- Pressure body of a steam trap: leads water through a strainer screen, up into a valve chamber, then down through a seat to the outlet. 5,000 a year.
- Datum: pipe axis x (inlet positive) crosses stem axis z (up) at 0.
- Pipes: two in-line R 1/2 ends, 93 ± 2 mm face to face; no taper taps available.
- Bonnet: M36 × 1.5, 10.5 mm long, flange underside at z 69.6; gasket 41 × 36.3 × 1.5.
- Seat: M12 × 1, 11.5 mm long, 18 mm hexagon with its underside at z 14.6; gasket 18 × 13.3 × 1.5.
- Disc stack, 33 mm across, works from z 36 to 59.
- Screen, 16 × 48: its axis leaves x 35 at 30° below the pipe, toward the outlet; it starts 13.5 mm along.
- Plug: M22 × 1.5, 10 mm long, head underside 64.1 mm along; gasket 27 × 22.3 × 1.5.
- 1.0 MPa at 184 °C, tested at 1.5 MPa; outdoors.

The passages turn and branch, so this is a grey iron sand casting on two cores, one branched and one for the outlet, painted outside. The mould parts through the plane that holds the pipe, stem and branch axes.

The chamber is 37 mm wide round the 33 mm stack up to z 54; above that the bonnet's thread, 34.4 mm across its crests, clears the stack by 0.7 mm a side. Below the stack the chamber narrows to 33.5 mm. Clamping flats 42 mm apart leave 4.25 mm there, and the test pressure gives 1.5 × 16.75 / 4.25 = 5.9 MPa. The branch has a 21 mm bore, which leaves 2.5 mm for water round the screen. A 15 × 5 mm slot takes that water up to the chamber.

Bonnet and seat threads are cut from above in one clamping, so that they line up. Each gasket lies in a recess 0.9 mm deep that centres it and leaves it 0.6 mm proud. The ports are tapped parallel, 19 mm deep, for 15 mm of full thread and the tap's lead. The thinnest pressure wall is 3.9 mm, over the end of the plug's thread.

CAD program (CadQuery, mm):

```python
"""Body."""

import cadquery as cq
from math import hypot, radians, tan

PORT_M = 20.955
BONNET_M = 36
PLUG_M, PLUG_PITCH = 22, 1.5
SEAT_M, SEAT_PITCH = 12, 1
EDGE = 0.5
FACE_TO_FACE, BOSS_D, BLEND = 92, 30, 3
CHAMBER_D, FLARE_Z, FLANGE_D, BODY_H = 47, 40, 50, 69
BRANCH_ANGLE, BRANCH_X, BRANCH_D, BRANCH_L, BRANCH_BEND = 30, 35, 29.8, 63.5, 30
MOUTH_D, MOUTH_L, MOUTH_FLARE, PLUG_SPOT_D = 31.5, 2.5, 9, 37
GUSSET_W, GUSSET_TOP, GUSSET_ANGLE, GUSSET_ROUND = 29.6, 21.5, 32, 1.5
UNDERSIDE_Z, UNDERSIDE_ANGLE = 0.3, 37
FLATS_AF, FLATS_TOP = 42, 22
RIB_X, RIB_L, RIB_W, RIB_H = 39, 11, 3.5, 1
PANEL_Z, PANEL_L, PANEL_W, PANEL_H = 45, 31.5, 12, 0.9
ARROW = [(-11.5, -5), (9.5, -5), (12, -1), (1.5, -1), (0, -3), (-7, -3), (-9, -2)]  # points with the flow
PORT_THREAD_L, PORT_BORE, PORT_DEPTH = 19, 18.75, 21.8  # the 15 of full thread that ISO 7-1 asks, and 4 for the tap's lead
PORT_CORE_D, THROAT_D, THROAT_FROM = 15, 13, 3  # cored inlet
OUTLET_L, OUTLET_D, OUTLET_END = 26, 9, 3  # cored outlet, narrowing to below the seat
ROOM_D, ROOM_Z, ROOM_TOP, ROOM_CORE_D, ROOM_CORE_Z = 37, 30, 54, 31, 57  # element chamber
WELL_D, WELL_Z, WELL_TOP = 33.5, 15.5, 24  # its narrower bottom, behind the flats
SUMP_D, SUMP_FROM, SUMP_TO, SUMP_CORE_D, SUMP_CORE_FROM = 21, 17.5, 50, 17, 52  # room round the screen
UPTAKE_X, UPTAKE_L, UPTAKE_W = 12.5, 15, 5  # passage to the chamber, behind the cone that leads the screen in
FLOOR_Z, SPOT_D, SEAT_THREAD_L, SEAT_DEPTH = 14, 22, 12.5, 14
SHOULDER_AT, SOCKET_D, PLUG_THREAD_L = 13.5, 16.5, 12
BONNET_GASKET = (41, BONNET_M + 0.3)  # tightened to 150 N m
PLUG_GASKET = (27, PLUG_M + 0.3)  # tightened to 55 N m
SEAT_GASKET = (18, SEAT_M + 1.3)  # wider for the seat's fillet; tightened to 20 N m
GASKET_T, GASKET_PLAY = 1.5, 0.5  # each lies in a recess of the body, so much wider than itself
JOINT_GAP = 0.6  # left open outside each gasket
BRANCH = cq.Location((BRANCH_X, 0, 0), (0, -90 - BRANCH_ANGLE, 0))
INLET = cq.Location((FACE_TO_FACE / 2, 0, 0), (0, 90, 0))
OUTLET = cq.Location((-FACE_TO_FACE / 2, 0, 0), (0, -90, 0))


def turned(*outline, at=cq.Location()):
    """A solid of revolution about z from (diameter, z) points, closed to the axis at both ends."""
    points = [(0, outline[0][1]), *((d / 2, z) for d, z in outline), (0, outline[-1][1])]
    solid = cq.Workplane("XZ").polyline(list(dict.fromkeys(points))).close().revolve(360, (0, 0, 0), (0, 1, 0))
    return cq.Workplane(obj=solid.val().moved(at))


def gasket_recess(gasket, major):
    """Outline of the recess that centres a gasket, from a face at z = 0 to the mouth of its thread."""
    d, floor = gasket[0] + GASKET_PLAY, JOINT_GAP - GASKET_T
    return [(d, 0), (d, floor), (major + 2 * EDGE, floor), (major, floor - EDGE)]


def point(d, angle=140):
    """Length of a drill's point."""
    return d / 2 / tan(radians(angle / 2))


def barrel(proud=0):
    """The chamber's outside, flaring to the bonnet joint."""
    low, high = CHAMBER_D / 2 + proud, FLANGE_D / 2 + proud
    return (
        cq.Workplane("YZ")
        .moveTo(low, FLARE_Z)
        .spline([(high, BODY_H)], tangents=[(0, 1), (0, 1)], includeCurrent=True)
        .lineTo(0, BODY_H)
        .lineTo(0, -BOSS_D)
        .lineTo(low, -BOSS_D)
        .close()
        .revolve(360, (0, 0, 0), (0, 1, 0))
    )


def meets_run(edge):
    """Whether an edge lies where another shape meets the round of the run."""
    p = edge.positionAt(0.5)
    on_round = abs(hypot(p.y, p.z) - BOSS_D / 2) < 0.01
    return on_round and p.z < BOSS_D / 2 - 0.01 and abs(p.x) < FACE_TO_FACE / 2


def body_outside():
    """The body before it is hollowed."""
    run = cq.Workplane().cylinder(FACE_TO_FACE + BOSS_D, BOSS_D / 2).rotate((0, 0, 0), (0, 1, 0), -90)

    # gusset over the outlet passage, barrel and run, each blended to the last
    gusset = turned(*[(CHAMBER_D + 2 * (GUSSET_TOP - z) * tan(radians(GUSSET_ANGLE)), z) for z in (-GUSSET_TOP, GUSSET_TOP + BLEND)])
    gusset = gusset.intersect(
        cq.Workplane("XY", origin=(-FACE_TO_FACE, 0, 0)).box(FACE_TO_FACE, GUSSET_W, BODY_H, centered=(False, True, True))
    )
    gusset = gusset.edges("%HYPERBOLA").fillet(GUSSET_ROUND)
    chamber = (
        gusset.union(barrel())
        .edges(cq.selectors.BoxSelector((-CHAMBER_D / 2, -CHAMBER_D / 2, -BOSS_D / 2), (-BOSS_D / 2, CHAMBER_D / 2, FLARE_Z)))
        .fillet(BLEND)
    )
    chamber = chamber.union(run).edges().filter(meets_run).fillet(BLEND)
    # the underside slopes in to the run
    slope = tan(radians(UNDERSIDE_ANGLE))
    keel = UNDERSIDE_Z - BOSS_D / 2 * slope
    chamber = chamber.intersect(
        cq.Workplane("YZ", origin=(-FACE_TO_FACE, 0, 0))
        .polyline([(0, keel), (BODY_H, keel + BODY_H * slope), (BODY_H, 2 * BODY_H), (-BODY_H, 2 * BODY_H), (-BODY_H, keel + BODY_H * slope)])
        .close()
        .extrude(2 * FACE_TO_FACE)
    )

    # raised label panel
    lean = 5 * tan(radians(2))
    foot = cq.Sketch().rect(PANEL_W, PANEL_L).vertices().fillet(1)
    top = cq.Sketch().rect(PANEL_W - 2 * lean, PANEL_L - 2 * lean).vertices().fillet(1 - lean)
    panel = (
        cq.Workplane("XZ", origin=(0, -FLATS_AF / 2, PANEL_Z))
        .placeSketch(foot, top.moved(cq.Location((0, 0, 5))))
        .loft()
        .intersect(barrel(PANEL_H))
        .faces("<Y")
        .edges()
        .chamfer(EDGE)
    )

    # the strainer branch sweeps out of the inlet boss and flares to its mouth
    length = BRANCH_L + 2 * BLEND
    bend = BRANCH_BEND * tan(radians(BRANCH_ANGLE / 2))
    end = BRANCH * cq.Location((0, 0, length))
    x, _, z = end.toTuple()[0]
    path = (
        cq.Workplane("XZ")
        .moveTo(x, z)
        .polarLine(length - bend, BRANCH_ANGLE)
        .tangentArcPoint((BRANCH_X + bend, 0), relative=False)
        .lineTo(FACE_TO_FACE / 2, 0)
    )
    branch = cq.Workplane(cq.Plane(end)).circle(BRANCH_D / 2).sweep(path)
    body = run.union(branch).edges().filter(meets_run).fillet(BLEND)
    body = body.union(
        turned((BRANCH_D - 1, BRANCH_L - MOUTH_L - MOUTH_FLARE), (MOUTH_D, BRANCH_L - MOUTH_L), (MOUTH_D, BRANCH_L + 1), at=BRANCH)
    )
    body = body.cut(turned((PLUG_SPOT_D, BRANCH_L), (PLUG_SPOT_D, BRANCH_L + BOSS_D), at=BRANCH))
    body = body.union(chamber)
    body = body.intersect(cq.Workplane().box(FACE_TO_FACE, 3 * BODY_H, 3 * BODY_H))

    # clamping flat and wrench ribs
    lean = 5 * tan(radians(10))
    flat = (
        cq.Workplane("XZ")
        .workplane(offset=FLATS_AF / 2)
        .rect(CHAMBER_D, 2 * FLATS_TOP)
        .workplane(offset=5)
        .rect(CHAMBER_D + 2 * lean, 2 * FLATS_TOP + 2 * lean)
        .loft()
    )
    body = body.cut(flat).cut(flat.mirror("XZ"))
    lean = (EDGE + RIB_H) * tan(radians(10))
    rib = (
        cq.Workplane("XZ")
        .workplane(offset=BOSS_D / 2 - EDGE)
        .slot2D(RIB_L, RIB_W)
        .workplane(offset=EDGE + RIB_H)
        .slot2D(RIB_L - 2 * lean, RIB_W - 2 * lean)
        .loft()
        .faces("<Y")
        .edges()
        .fillet(0.8)
    )
    for rib_x in (RIB_X, -RIB_X):
        placed = rib.translate((rib_x, 0, 0))
        body = body.union(placed).union(placed.mirror("XZ"))
    body = body.union(panel)

    # the arrow widens towards its foot, with sharp corners
    face = cq.Wire.makePolygon([cq.Vector(x, -BOSS_D / 2 - PANEL_H, z) for x, z in ARROW], close=True)
    foot = face.offset2D(3 * PANEL_H * tan(radians(15)), "intersection")[0].moved(cq.Location((0, 3 * PANEL_H, 0)))
    return body.union(cq.Workplane(obj=cq.Solid.makeLoft([face, foot])))


def body_core():
    """The cored rooms and passages, out to the machined faces."""
    room = turned((WELL_D, WELL_Z), (WELL_D, WELL_TOP), (ROOM_D, ROOM_Z), (ROOM_D, ROOM_TOP), (ROOM_CORE_D, ROOM_CORE_Z), (ROOM_CORE_D, BODY_H))
    room = room.edges("<Z").fillet(BLEND)
    sump = turned((THROAT_D, THROAT_FROM), (THROAT_D, SUMP_FROM - BLEND), (SUMP_D, SUMP_FROM), (SUMP_D, SUMP_TO),
                  (SUMP_CORE_D, SUMP_CORE_FROM), (SUMP_CORE_D, BRANCH_L), at=BRANCH)
    sump = sump.edges(cq.selectors.RadiusNthSelector(-1)).fillet(2)
    uptake = (
        cq.Workplane("XY", origin=(UPTAKE_X, 0, WELL_Z + BLEND))
        .slot2D(UPTAKE_L, UPTAKE_W, 90)
        .extrude(-(WELL_Z + BLEND + SUMP_D / 2))
    )
    inlet = turned((PORT_CORE_D, 0), (PORT_CORE_D, -PORT_THREAD_L), at=INLET)
    outlet = turned((PORT_CORE_D, 0), (PORT_CORE_D, -OUTLET_L), (OUTLET_D, OUTLET_END - FACE_TO_FACE / 2), (OUTLET_D - 2 * OUTLET_END, -FACE_TO_FACE / 2), at=OUTLET)
    return room.union(sump).union(uptake).union(inlet).union(outlet)


body = body_outside().faces("<X or >X").edges().chamfer(EDGE)
body = body.cut(body_core())
for port in (INLET, OUTLET):  # Rp 1/2
    body = body.cut(turned((PORT_M + 2 * EDGE, 0), (PORT_M, -EDGE), (PORT_M, -PORT_THREAD_L), (PORT_BORE, -PORT_THREAD_L),
                           (PORT_BORE, -PORT_DEPTH), at=port))
# threads for bonnet and seat
body = body.cut(turned(*gasket_recess(BONNET_GASKET, BONNET_M), (BONNET_M, ROOM_TOP - BODY_H), at=cq.Location((0, 0, BODY_H))))
drill = SEAT_M - SEAT_PITCH
body = body.cut(turned((SPOT_D, BLEND), (SPOT_D, 0), *gasket_recess(SEAT_GASKET, SEAT_M), (SEAT_M, -SEAT_THREAD_L), (drill, -SEAT_THREAD_L),
                       (drill, -SEAT_DEPTH), (0, -SEAT_DEPTH - point(drill)), at=cq.Location((0, 0, FLOOR_Z))))
# plug thread and the screen's shoulder
drill = PLUG_M - PLUG_PITCH
body = body.cut(turned((drill, BRANCH_L), (drill, SUMP_TO - 1), (SOCKET_D, SUMP_TO - 1), (SOCKET_D, SHOULDER_AT), at=BRANCH))
body = body.cut(turned(*gasket_recess(PLUG_GASKET, PLUG_M), (PLUG_M, -PLUG_THREAD_L), at=BRANCH * cq.Location((0, 0, BRANCH_L))))

result = body
```
